A child lifts a 310 g toy figure by a loop on top of its head, and sometimes drops it on that loop.
- Datum: centre of the flat crown, z up. The flat is about 22 mm across and should be covered.
- The crown is 1.9 mm thick, with an opening of 12.3 mm left to right by 5.3 mm front to back.
- The head comes in a front and a back half, which meet along the opening's long middle line, so the part can be laid in before they close.
- One or two of a child's fingers go through from front to back.
- Load: 90 N upward. It must not turn in the crown.
- Height above the crown: 50 mm at most.
- Soft enough not to hurt or crack in a fall on the head.
- Yearly need: 60,000.

Falls on the head rule out a brittle loop, so this is a solid injection moulding in firm TPU. The ring is 36 mm outside with a round section of 5.4 mm, which leaves an opening 25 mm wide and 22 mm high for fingers. Its two sides share the pull: 90 / (2 x 22.9) = 2 MPa. Bending counts for more: at the top, a stiff ring pulled at one point would see 0.318 x 90 x 15.3 / 15.5 = 28 MPa. Firm TPU tears at about 40 MPa, and as it stretches into a longer loop it sees less than that sum.

Below it a domed collar, 22 mm across, covers the crown's flat. A stem of 12 x 5 mm fills the opening and, being oblong, can't turn; it carries 1.5 MPa. Under the crown a flange of 18 x 11 x 2.5 mm overlaps the opening by nearly 3 mm all round. The head halves trap it when they close, so it needs no screw or glue. Whether the soft flange holds 90 N without slipping through has to be tested.

Ring, collar and stem are symmetrical about the ring's plane, where the mould parts.

The model, in CadQuery:

```python
"""Carry ring. Its origin is the middle of the collar's underside."""

import cadquery as cq

SHELL_WALL = 1.9
CROWN_Z = 167
COLLAR_Z = CROWN_Z + 0.1
RING_Z, RING_R, RING_D = 182, 15.3, 5.4
COLLAR_D, COLLAR_RIM, COLLAR_HIGH = 22, 1, 5
STEM, STEM_FLANGE, STEM_FLANGE_T = (12, 5), (18, 11), 2.5

neck = SHELL_WALL + 0.2
ring = (
    cq.Workplane("XY", origin=(0, 0, RING_Z - COLLAR_Z))
    .moveTo(RING_R, 0)
    .circle(RING_D / 2)
    .revolve(360, (0, 0, 0), (0, 1, 0))
)
below = cq.Workplane("XY", origin=(0, 0, COLLAR_RIM / 2)).rect(3 * RING_R, 3 * RING_R).extrude(-2 * RING_D)
ring = ring.cut(below)

dome_rise = COLLAR_HIGH - COLLAR_RIM
dome_r = ((COLLAR_D / 2) ** 2 + dome_rise**2) / (2 * dome_rise)
dome_mid = (COLLAR_D / 4, COLLAR_HIGH - dome_r + (dome_r**2 - (COLLAR_D / 4) ** 2) ** 0.5)
collar = (
    cq.Workplane("XZ")
    .lineTo(COLLAR_D / 2, 0)
    .lineTo(COLLAR_D / 2, COLLAR_RIM)
    .threePointArc(dome_mid, (0, COLLAR_HIGH))
    .close()
    .revolve(360, (0, 0, 0), (0, 1, 0))
)

# the stem keys it in the crown
stem = cq.Workplane("XY").rect(*STEM).extrude(-neck).edges("|Z").fillet(1)
flange = (
    cq.Workplane("XY", origin=(0, 0, -neck))
    .rect(*STEM_FLANGE)
    .extrude(-STEM_FLANGE_T)
    .edges("|Z")
    .fillet(2)
)

result = ring.union(collar).union(stem).union(flange)
```
